This tube takes liquid out of a closed vial, samples up to 1,000 mPa·s and solvents. Heights are from the underside of an air head that seats on the vial's cap. The tube's upper end goes 3 mm into a 2.1 mm seat in a stem whose lower end is 10 mm up; the stem's bore is 1.6 mm. Its lower end, 49.2 mm down, is closed by a solid point that reaches 3.3 mm further down and has a 1.4 mm spigot, 1.2 mm long, since an open end would punch plugs from the septum. An outer needle surrounds it to 10.5 mm down and guides it there in a 2.1 mm bore. Piercing pushes up with 45 N. Liquid should enter as low as possible, and no edge may cut the septum. 150 a year, plus spares.

With the end closed, liquid has to come in through the side. I use stock capillary tube of stainless 316, 2 mm outside with 0.25 mm wall, cut to 62.2 mm. It fits both 2.1 mm bores, can be brazed to stem and point, and its 1.5 mm bore nearly matches the stem's.

The side eye is 1.3 mm, with its centre 2 mm above the lower end. Its edge then lies 0.15 mm above the point's spigot, as low as it can go without being blocked. Its area is three quarters of the bore's, but only one wall long, so it hardly throttles thick oil. The rim is polished round, because it slides through the septum twice for each sample.

Below the outer needle the tube stands free for 42 mm, point included. As a column held rigidly at that end it would buckle at π² × 193,000 × 0.54 / (4 × 42²), about 145 N. The short guide gives a little, which still leaves over twice the piercing force.

CAD program (FreeCAD, mm):

```python
"""Inner needle, upright; z = 0 is its lower end, 49.2 below the air head's underside."""

import FreeCAD as App
import Part
from FreeCAD import Vector

STEM_SEAT = 9
HEAD_H = 19
INNER_D, INNER_WALL, INNER_OUT, INNER_LAP = 2, 0.25, 52.5, 3  # the point stays 5.5 off a vial's floor, and at least 2 off the rack where a vial is missing
POINT_L = 3.3
INNER_EYE = 1.3
INNER_EYE_Z = 2

INNER_L = INNER_OUT - POINT_L + HEAD_H - STEM_SEAT + INNER_LAP

# the rim of its eye is polished round
tube = Part.makeCylinder(INNER_D / 2, INNER_L)
bore = Part.makeCylinder(INNER_D / 2 - INNER_WALL, INNER_L)
eye = Part.makeCylinder(INNER_EYE / 2, INNER_D, Vector(0, 0, INNER_EYE_Z), Vector(1, 0, 0))
tube = tube.cut(bore).cut(eye)

result = tube
Part.show(result)
```
